At the front of each track a pair of wheel discs turns the belt back. They share this rotating axle.

Positions are from the track's centre line, alike on both sides.

- Sealed ball bearings, 25 × 52 × 15 mm, inner rings 33.6 mm outside, lie between 40 and 55 mm. The rings must not creep on the axle.
- Aluminium discs with 25 mm bores start at 55 mm. Their hubs are 18 mm thick and bear on the rings over a nose 31.5 mm across. They must be clamped hard and come off with hand tools.
- Each disc's load acts at 72 mm.
- Worst load: 10.5 kN across the axle, at peak torque in reverse.
- Nothing may stand out past 95 mm.
- Mud and water at the ends. Yearly need: 80.

Because the axle turns under a steady pull, its bending reverses every turn. Each disc puts 5.25 kN at 24.5 mm from its bearing's middle: 129 N·m on a 25 mm shaft, or 84 MPa. The nuts' pull adds a steady 51 MPa. C45 is adequate, turned from bar and plated outside the seats.

The middle is 30 mm in diameter and ends at 40 mm each side, so its shoulders locate the inner rings. The bearing seats are 25.01 mm, a light press that stops creep. The disc seats are 24.95 mm, so the discs slide off by hand.

Those seats end at 69 mm, 4 mm inside the hub's outer face, so a nut always clamps the disc and never the axle's step. Both ends are threaded M16 × 1.5 for flanged lock nuts, and the axle is 180 mm long.

At 80 N·m a nut pulls about 25 kN. On the nose's 288 mm² that is 87 MPa, which the aluminium bears.

The part in FreeCAD (millimetres):

```python
"""Idler axle."""

import math
import FreeCAD as App
import Part
from FreeCAD import Vector

TRACK_W = 180
WHEEL_U = 55
BOSS_TOP = 18
BEARINGS = {"6004": (20, 42, 12, 27), "6205": (25, 52, 15, 33.6), "6208": (40, 80, 18, 54)}  # bore, outside, width, inner ring
SLIP = 0.05
RING_PRESS = 0.01  # a shaft is k6 under the inner ring of a ball bearing


def contour(start, steps, edge):
    """Corners (r, z) of a run of (diameter, end) steps; every corner that stands out is broken."""
    points, z = [], start
    for k, (d, end) in enumerate(steps):
        r = d / 2
        rise, fall = (min(edge, r - steps[n][0] / 2) if 0 <= n < len(steps) else edge for n in (k - 1, k + 1))
        points += [(r - rise, z), (r, z + edge)] if rise > 0 else [(r, z)]
        points += [(r, end - edge), (r - fall, end)] if fall > 0 else [(r, end)]
        z = end
    return [p for p, before in zip(points, [None, *points]) if not before or math.dist(p, before) > 1e-6]


def half_section(start, outside, edge=0.5):
    """Half section of a solid turned piece."""
    points = [(0, start)] + contour(start, outside, edge) + [(0, outside[-1][1])]
    corners = [Vector(r, 0, z) for r, z in points]
    return Part.Face(Part.makePolygon(corners + corners[:1]))


def axle(bearing):
    """Bearing seats k6, slip fits for the discs, and both ends threaded M16 x 1.5."""
    bore, _, width, _ = BEARINGS[bearing]
    tight, seat, end = bore + RING_PRESS, WHEEL_U + BOSS_TOP - 4, TRACK_W / 2
    return (-end, [(16, -seat), (bore - SLIP, -WHEEL_U), (tight, width - WHEEL_U), (bore + 5, WHEEL_U - width), (tight, WHEEL_U), (bore - SLIP, seat), (16, end)])


IDLER_AXLE = axle("6205")
profile = IDLER_AXLE

result = half_section(*profile).revolve(Vector(0, 0, 0), Vector(0, 0, 1), 360)
Part.show(result)
```
